A wall clock's rim has a face ring, 605 mm outside, 535 bore and 9 thick. Behind it we glue a hoop made of six equal pieces, flush with the outside. You design the piece; we need 120,000 a year.

Take the clock's axis and the back of the face ring as datum. A dial board 540.4 mm across and 9 thick drops into the hoop from behind, against the face ring. The works reach 34.5 mm behind the datum and must clear the wall by at least 2 mm. The hanger and wall pads stand 15 mm high on the hoop's back.

At the top, the hanger takes two 3.5 x 16 screws through 1 mm of steel, 36 mm apart and centred 286 mm from the axis. It must hold 125 N. Assemblers should not have to sort or orient the pieces. Indoor use.

The works and the wall set the thickness: 34.5 + 2 − 15 = 21.5 mm, so 22 mm MDF board gives 2.5 mm of clearance. MDF glues well, and routing needs no special tool.

Each piece spans a sixth of the circle. Its ends are set back so that neighbours stand 0.3 mm apart, and the hoop closes even if the pieces come out slightly large. The inner radius is 270.5 mm, 0.3 more than the dial board's.

I drill the two hanger pilots, 2.5 mm, in every piece and right through, symmetrical about its centre line. Any piece can then lie at the top, either way up. This costs two holes and saves a second part number. The pilots run about 16 mm from both curved edges, more than four screw diameters, so the board should not split. The screws have 15 mm of board to hold in.

CAD program (FreeCAD, mm):

```python
"""Rim segment. Glued face on z = 0. Each has the hanger's pilot holes, so that any may lie at XII, either way up."""

import FreeCAD as App
import Part
from FreeCAD import Vector
from math import cos, radians, sin


def polar(r, angle, about=Vector(0, 0, 0)):
    return about + Vector(r * cos(radians(angle)), r * sin(radians(angle)), 0)


RIM_R = 302.5
SEGMENT_T, SEGMENT_COUNT, REBATE_R = 22, 6, 270.5  # a hoop of segments, laminated behind the face ring, makes the depth and the rebate
WOOD_FIT = 0.3
HANGER_R = 286
HANGER_PITCH = 36
HANGER_PILOT_D = 2.5

apex = Vector(0, WOOD_FIT, 0)
corners = [apex, *[polar(2 * RIM_R, 90 + side * 180 / SEGMENT_COUNT, apex) for side in (-1, 1)]]
wedge = Part.Face(Part.makePolygon([*corners, apex])).extrude(Vector(0, 0, SEGMENT_T))

hoop = Part.makeCylinder(RIM_R, SEGMENT_T).cut(Part.makeCylinder(REBATE_R, SEGMENT_T))
pilots = [
    Part.makeCylinder(HANGER_PILOT_D / 2, SEGMENT_T + 2, Vector(side * HANGER_PITCH / 2, HANGER_R, -1))
    for side in (-1, 1)
]
segment = hoop.common(wedge).cut(pilots)

result = segment
Part.show(result)
```
